Each drive wheel of a small indoor robot moves up and down on two upright guides. Design that guide.

Take z = 0 at the top face of the lower plate, which is 5 mm thick. The upper plate is 3 mm thick, with its underside at z = 124. Both have a reamed 10 mm hole on the guide's axis, and the guide must hold the plates apart and square. A sealed ball bushing with a 16 mm bore, 70 long, runs on it, moving 12 mm up and down from a rest position of z = 20 to 90. A coil spring of 31 mm bore surrounds the guide, and elastic stops of 15.6 mm bore grip it.

Allow for 16 N m of bending, when the wheel drives hard and is pushed sideways. Floors are mopped, and some disinfectant vapour is about. We need 4,000 a year.

Balls roll directly on this surface, so it has to be hard as well as rust-resistant. I start from hardened shafting that is already hard-chromed by 10 microns and ground to 16 mm, and turn the ends.

Bending is mild: 16,000 N mm over a section of about 400 mm³ is 40 MPa. The bushing sets the diameter, not strength.

The full diameter is 124 mm long, so its shoulders set the distance between the plates. A spigot of 9.96 mm at each end centres the post in its reamed hole. The spigots are 2.5 mm long, shorter than the 3 mm plate, so a washer outside clamps the plate and not the spigot's tip. Each end has a blind M6 thread 16 mm deep for the screw that does this. Chamfers of 0.5 mm let the bushing and the plates slide on.

The part in OpenSCAD (millimetres):

```openscad
// Guide post. Hard-chromed shafting, with a spigot at each end; z = 0 is the lower one's tip.

$fn = 96;

BASE_Z = 85;
BASE_T = 5;
TOP_Z = 214;
BASE_TOP = BASE_Z + BASE_T;
POST_THREAD = 16;
GUIDE_D = 16;
GUIDE_SEAT = 10;
GUIDE_PLAY = 0.04;
GUIDE_SPIGOT = 2.5;
CHAMFER = 0.5;
eps = 0.01;

module disc(d, z0, z1) {
    translate([0, 0, z0])
        cylinder(d = d, h = z1 - z0);
}

module chamfered_disc(d, z0, z1) {
    hull() {
        disc(d - 2 * CHAMFER, z0, z1);
        disc(d, z0 + CHAMFER, z1 - CHAMFER);
    }
}

module blind_m6() {
    disc(6, -eps, POST_THREAD);
    disc(5, POST_THREAD - eps, POST_THREAD + 3);
}

GUIDE_L = TOP_Z - BASE_TOP + 2 * GUIDE_SPIGOT;

difference() {
    union() {
        chamfered_disc(GUIDE_SEAT - GUIDE_PLAY, 0, GUIDE_L);
        chamfered_disc(GUIDE_D, GUIDE_SPIGOT, GUIDE_L - GUIDE_SPIGOT);
    }
    blind_m6();
    translate([0, 0, GUIDE_L])
        rotate([180, 0, 0])
            blind_m6();
}
```
